Lowering a hydraulic bed means pushing a ball off its seat against oil pressure. This pin passes the push from a pedal lever to the ball.

Datum: the ball seat's edge; distances run toward the lever.
- The shut ball stands 0.5 mm past the datum, in a 3 mm hole that ends at 2. Oil must flow out through this hole, then through a 2 mm cross drain centred at 3.2.
- A 6 mm guide bore runs from 2 to 12.5. A fixed 2 mm cross pin passes through it at 10 and may serve as a stop.
- The lever's hard, rounded lug touches the pin at 21.8 at rest, up to 2 mm off its axis, and pushes it 2.5 mm.
- The return spring acts through a washer of 6.4 mm bore, outer face at 17.8 at rest: 290 N, rising to 365 N.

The ball must stay shut for the first 0.5 mm, then lift at least 1.2 mm. It resists with up to 150 N. Make 3,000 a year.

The lug rubs on one end and the ball meets the other, so the pin is 100Cr6, hardened to 58 HRC and ground to 5.95 mm for the guide bore.

It is 20.5 mm long, which leaves 0.8 mm before the ball at rest and lifts it about 1.6 mm at full push. The 1.8 mm nose leaves 4.5 mm² for oil in the 3 mm hole, and 150 N loads it to only 59 MPa. At full push the cone behind the nose reaches into the drain's opening but leaves most of it free.

A slot 2.5 mm wide and 5.4 mm long straddles the cross pin. The spring pulls one end of the slot against it, which fixes the rest position. The slot allows 3.4 mm, so the lever's 2.5 mm never drives the pin against the other end. A groove of 5 mm diameter takes an E-clip behind the washer.

CAD program (CadQuery, mm):

```python
"""Release pin.

Drawn from the tip of its nose, z = 0, with z toward the lever. At rest the tip stands 1.3 mm past the ball seat's edge.
Names that end in _X are places along the same direction, measured from the lever's pivot.
"""

from math import cos, radians, sin
import cadquery as cq

JOINT_X = -57
RUNNING = 0.05
EDGE = 0.3
DECK_H = 3
DECK_X = JOINT_X + DECK_H
LARGE_RING = (14.2, 18, 1.5)
SPOT_DEPTH = 0.5
REST_ANGLE = 8
LUG_FACE_X = -9
LUG_H = 19
LUG_R = 3
LUG_X = (LUG_FACE_X + LUG_R) * cos(radians(REST_ANGLE)) - (LUG_H - LUG_R) * sin(radians(REST_ANGLE)) - LUG_R
PUSH_CLIP = (5, 11, 0.7)
CLIP_PLAY = 0.05
RING_X = DECK_X - SPOT_DEPTH
RELEASE_SHANK_L = 8.5
RELEASE_X = RING_X + LARGE_RING[2] - RELEASE_SHANK_L
PUSH_D, PUSH_L, PUSH_NOSE_D, PUSH_NOSE_L, PUSH_CLIP_AT = 6, 20.5, 1.8, 5, 16.5
PUSH_X = LUG_X - PUSH_L
PUSH_TRAVEL = 3.4  # the pedal stops about 1 mm short of this
KEEPER_D = 2
KEEPER_AT = 38.5
SLOT_W = 2.5
SLOT_L = KEEPER_D + PUSH_TRAVEL
SLOT_AT = RELEASE_X + KEEPER_AT + PUSH_TRAVEL / 2 - PUSH_X


def ends(d, z, edge=EDGE):
    """A diameter that ends at z with a chamfer."""
    return [(d, z - edge), (d - 2 * edge, z)]


PUSH_OUTLINE = [(PUSH_NOSE_D, 0), (PUSH_NOSE_D, PUSH_NOSE_L - 1), (PUSH_D - RUNNING, PUSH_NOSE_L), *ends(PUSH_D - RUNNING, PUSH_L)]


def clip_groove(clip, z):
    """The groove for an E-clip that lies at z."""
    groove_d, outside, thickness = clip
    return (
        cq.Workplane("XY", origin=(0, 0, z - CLIP_PLAY))
        .circle(outside / 2)
        .circle(groove_d / 2)
        .extrude(thickness + CLIP_PLAY)
    )


slot = (
    cq.Workplane("XZ")
    .center(0, SLOT_AT)
    .slot2D(SLOT_L, SLOT_W, 90)
    .extrude(PUSH_D, both=True)
)

pin = (
    cq.Workplane("XZ")
    .polyline([(0, 0), *[(d / 2, z) for d, z in PUSH_OUTLINE], (0, PUSH_L)])
    .close()
    .revolve(360, (0, 0, 0), (0, 1, 0))
    .cut(clip_groove(PUSH_CLIP, PUSH_CLIP_AT))
    .cut(slot)
)

result = pin
```
